- The middle body of a 60 mm square servo motor; it holds the stator and leads away about 30 W.
- Datum: the motor's mounting face; distances run backward. x and y are from the axis, and each pattern repeats every 90 degrees.
- Front flange seats at 6.5, with a 53.6 mm spigot; rear bracket seats at 51, with a 55.6 mm spigot. Both spigots are 3 mm long with O-rings.
- Stator: 55 mm outside, from 13.5 to 38.5.
- Four M2.5 tie bolts pass from bracket to flange at (25.9, 15.8).
- Four M3 screws from behind at (16.5, 26.8).
- Mounting screws: M4 with 9 mm washers at (24.75, 24.75), fitted from behind.
- Power socket on top, centred at x = 2, 42.8 back: its inner plugs, together 11.8 x 4.4 mm, must pass; two M2 screws stand 21.2 mm apart.
- 20,000 a year.

Every outside feature, including the screw clearances, can run the full length, so the frame is a 6063 extrusion cut to 44.5 mm. The alloy also conducts heat well. Boring, drilling and one milled window finish it.

The corners are cut back to 19.8 mm from the centre planes, which clears the M4 washers and gives a key a straight path. What remains beside each cut-out holds the tie bolts and M3 threads.

The bore has three steps. The middle one is 0.09 mm smaller than the stator and is shrunk over it, so heat crosses without an air gap. The front one is smaller and stops the stator at 13.5. The rear one is larger, so the stator enters freely. Between bore and outside, the wall is thinnest behind the stator, at 2.2 mm.

The window is 14.4 x 6.4 mm, which lets the plugs pass with their leads, and lies behind the stack. The socket's M2 threads sit to either side of it, where the round bore leaves more than 3 mm of metal.

CAD program (CadQuery, mm):

```python
"""Motor frame."""

import math
import cadquery as cq

STATOR_SHRINK = 0.09
LEAD = 0.5  # lead-in chamfers
PITCH = {2: 0.4, 2.5: 0.45, 3: 0.5, 4: 0.7, 5: 0.8, 6: 1.0}
DRILL_POINT = 140
MOTOR_SQUARE = 60
FLANGE_T = 6.5
HALF = MOTOR_SQUARE / 2
FRAME_END = 51
RELIEF, RELIEF_R, EDGE_R = 19.8, 5.5, 2.3  # corner reliefs for the flange screws
FRONT_REGISTER_D, REAR_REGISTER_D = 53.6, 55.6
TIE_BOLT = (25.9, 15.8)
TIE_HOLE_D = 3.2
COVER_SCREW = (16.5, 26.8)
COVER_THREAD = 9
WINDOW = (14.4, 6.4, 2)  # it passes the plugs of the inner leads
STATOR_D = 55
STACK_AT = 13.5
STACK = 25
STACK_END = STACK_AT + STACK
SOCKET_X, SOCKET_AT = 2, 42.8
SOCKET_SCREWS = 21.2


def quarter_turns(x, y):
    """The point and its copies after each quarter turn about the axis."""
    return [(x, y), (-y, x), (-x, -y), (y, -x)]


def turned(profile):
    """The solid that a closed profile of points (diameter, z) sweeps about z."""
    points = [(d / 2, z) for d, z in profile]
    return cq.Workplane("XZ").polyline(points).close().revolve(360, (0, 0, 0), (0, 1, 0))


def drill_depth(size, thread):
    return thread + 3 * PITCH[size]


def tapped_hole(size, thread):
    """A blind tapped hole from z = 0 down, with its pilot and drill point."""
    core, depth = size - PITCH[size], drill_depth(size, thread)
    point = core / 2 / math.tan(math.radians(DRILL_POINT / 2))
    return turned([(0, 0), (size, 0), (size, -thread), (core, -thread), (core, -depth), (0, -depth - point)])


TIE_BOLTS = quarter_turns(*TIE_BOLT)
COVER_SCREWS = quarter_turns(*COVER_SCREW)
FRAME_BORE = [(REAR_REGISTER_D + 2 * LEAD, FRAME_END), (REAR_REGISTER_D, FRAME_END - LEAD),
              (REAR_REGISTER_D, STACK_END + 1), (STATOR_D - STATOR_SHRINK, STACK_END),
              (STATOR_D - STATOR_SHRINK, STACK_AT), (FRONT_REGISTER_D, STACK_AT),
              (FRONT_REGISTER_D, FLANGE_T + LEAD), (FRONT_REGISTER_D + 2 * LEAD, FLANGE_T)]

base = cq.Workplane("XY", origin=(0, 0, FLANGE_T))
frame = (
    base.rect(MOTOR_SQUARE, 2 * RELIEF).extrude(FRAME_END - FLANGE_T)
    .union(base.rect(2 * RELIEF, MOTOR_SQUARE).extrude(FRAME_END - FLANGE_T))
)
frame = (
    frame.edges("|Z")
    .edges(cq.selectors.BoxSelector((-RELIEF - 1, -RELIEF - 1, 0), (RELIEF + 1, RELIEF + 1, FRAME_END)))
    .fillet(RELIEF_R)
)
frame = frame.edges("|Z and (>X or <X or >Y or <Y)").fillet(EDGE_R)

frame = frame.cut(turned([(0, FRAME_END), *FRAME_BORE, (0, FLANGE_T)]))
frame = frame.cut(base.pushPoints(TIE_BOLTS).circle(TIE_HOLE_D / 2).extrude(FRAME_END))
for x, y in COVER_SCREWS:
    frame = frame.cut(tapped_hole(3, COVER_THREAD).translate((x, y, FRAME_END)))

top = cq.Workplane("XZ", origin=(SOCKET_X, HALF, SOCKET_AT))
width, height, corner_r = WINDOW
frame = frame.cut(top.rect(width, height).extrude(HALF / 3).edges("|Y").fillet(corner_r))
frame = frame.cut(top.rarray(SOCKET_SCREWS, 1, 2, 1).circle(2 / 2).extrude(HALF / 3))

result = frame
```
